A toy's picture projector needs a lens between its lamp and its film, to light an 11 mm round frame out to the edge and send that light on into the objective. All distances lie on the optical axis, from the film: the objective is 42.5 mm in front with 8.8 mm of clear opening, the moving film disc reaches 1.8 mm behind the film, the lamp's 3.5 by 2.8 mm face is 17.5 mm behind it, and the seat is a 15.06 mm bore with a ledge at 6.5 mm, open to 13 mm inside; the lens is glued into it. The lamp gives off about half a watt of heat and light, and 100,000 a year are wanted at toy cost.

So short a distance to the lamp needs a strong lens. Acrylic is clear, and moulds to its final surface on polished inserts, so nothing is ground.

Radii of 8.5 and 20 mm give 1/f = 0.49 × (1/8.5 + 1/20), less a little for the thickness, so f is about 13 mm. The lamp stands almost at that distance. Light near the axis therefore leaves nearly parallel, and the spherical faces bend the outer light further inward, toward the objective, which is what the edge of the frame needs. The steeper face looks at the film, so that both faces share the bending.

The curved part is 13 mm across. Round it runs a flat rim, 15 mm across and 1.2 mm thick, which sits on the ledge and takes the gate outside the beam. The front of the lens stays about 0.5 mm clear of the disc.

The rim has only 0.03 mm of room a side at the ledge, so on a full circle a gate stub of even 0.1 mm would keep the lens out of its seat. The rim therefore has a flat 0.4 mm deep at the gate, and the stub is cut to 0.3 mm or less; 0.6 mm of rim is left on the ledge there. The gate is at most 2 mm wide, so that the stub's corners reach no more than 7.47 mm from the axis, inside the rim's 7.5 mm.

The model, in CadQuery:

```python
"""Condenser. The optical axis is y, with the film toward -y; the origin is the middle of the rim, 5.9 mm behind the film."""

import math
import cadquery as cq

CONDENSER = 15
CONDENSER_CLEAR = 13
CONDENSER_RADII = (8.5, 20)


def lens(d, clear, radii, edge):
    """A lens about y with a flat rim; radii: of its front and back faces."""
    front, back = (edge / 2 + r - math.sqrt(r * r - clear * clear / 4) for r in radii)
    return (
        cq.Workplane("XY")
        .moveTo(0, back)
        .radiusArc((clear / 2, edge / 2), radii[1])
        .lineTo(d / 2, edge / 2)
        .lineTo(d / 2, -edge / 2)
        .lineTo(clear / 2, -edge / 2)
        .radiusArc((0, -front), radii[0])
        .close()
        .revolve(360, (0, 0, 0), (0, 1, 0))
    )


CONDENSER_EDGE = 1.2
GATE_FLAT = 0.4  # depth of the rim's flat; the gate's stub, at most 0.3 long and 2 wide, stays inside the full circle


def make_condenser():
    flat = cq.Workplane("XY").box(CONDENSER, 2 * CONDENSER_EDGE, 2 * GATE_FLAT).translate((0, 0, CONDENSER / 2))
    return lens(CONDENSER, CONDENSER_CLEAR, CONDENSER_RADII, CONDENSER_EDGE).cut(flat)


result = make_condenser()
```
